The last cross member of a camera crane's boom joins two side plates that stand 148 mm apart, and carries an M16 rod for small balance weights, about 10 kg in all. With heights from the tilt axis, the side plates bring M6 screws at -95, 20 and 125. A cover meets it at 170, with M4 screws at ±30 from the middle. At -125 the bracket of the push rails hangs on M6 screws at ±40, and the grip pushes with up to 100 N. The rod sits in the middle at 50, with a nut inside. Fixed weight here makes the boom tail-heavy when it is drawn in, so each plate should be light; 20 are needed a year.

Light but threaded on all four edges: those two demands shape this plate. The edges need 12 mm of thickness for their M6 threads, and so does the seat of the M16 rod. The rest only has to close the tail.

So the outline is laser-cut from 12 mm plate of 6061-T6, 148 x 295 mm, and two pockets are milled 9 deep from the inside. A skin of 3 mm remains, and the outer face stays flat. The pockets take out about 0.55 kg. Between them a full-thickness band, 48 high, crosses the plate at the rod, so its load runs straight to the edges and the side plates. The rod screws into the plate and its nut locks it.

The pockets' corners have 11 mm radii, which a 20 mm cutter can follow. The edge threads are drilled in a jig before anodising.

The model, in CadQuery:

```python
"""Tail end plate."""

import cadquery as cq

WIDTH = {1: 148, 2: 122, 3: 96, 4: 70}
BOTTOM = {1: -125, 2: -101, 3: -79, 4: -57}
TAIL_TOP = 170
BULKHEAD_T = 12
BULKHEAD_SCREW_ZS, TAIL_COVER_Y = (-95, 20, 125), 50
TAIL_SKIN = 3
TRIM_ROD_Z = 50
GUARD_RAIL_SCREW = 40
PITCH = {3: 0.5, 4: 0.7, 5: 0.8, 6: 1, 8: 1.25, 10: 1.5, 12: 1.75, 16: 2, 24: 3}


def tap(body, m, face, points, depth):
    """Blind threads, with the core drill's run-out under them."""
    return (
        body.copyWorkplane(face)
        .pushPoints(points)
        .hole(m, depth)
        .pushPoints(points)
        .hole(round(m - PITCH[m], 1), depth + 2.5 * PITCH[m])
    )


def cross_plate():
    body = (
        cq.Workplane("YZ")
        .center(0, (BOTTOM[1] + TAIL_TOP) / 2)
        .rect(WIDTH[1], TAIL_TOP - BOTTOM[1])
        .extrude(BULKHEAD_T)
    )
    mid = BULKHEAD_T / 2
    left = cq.Workplane("XZ", origin=(0, -WIDTH[1] / 2, 0))
    right = cq.Workplane("ZX", origin=(0, WIDTH[1] / 2, 0))
    top = cq.Workplane("XY", origin=(0, 0, TAIL_TOP))
    bottom = cq.Workplane("YX", origin=(0, 0, BOTTOM[1]))
    body = tap(body, 6, left, [(mid, z) for z in BULKHEAD_SCREW_ZS], 13)
    body = tap(body, 6, right, [(z, mid) for z in BULKHEAD_SCREW_ZS], 13)
    body = tap(body, 4, top, [(mid, s * (TAIL_COVER_Y - 20)) for s in (-1, 1)], 10)
    return tap(body, 6, bottom, [(s * GUARD_RAIL_SCREW, mid) for s in (-1, 1)], 14)


plate = cross_plate().cut(
    cq.Workplane("YZ").center(0, TRIM_ROD_Z).circle(16 / 2).extrude(BULKHEAD_T)
)
for z0, z1 in ((-103, TRIM_ROD_Z - 24), (TRIM_ROD_Z + 24, 154)):
    plate = plate.cut(
        cq.Workplane("YZ")
        .center(0, (z0 + z1) / 2)
        .rect(2 * 54, z1 - z0)
        .extrude(BULKHEAD_T - TAIL_SKIN)
        .edges("|X")
        .fillet(11)
    )

result = plate
```
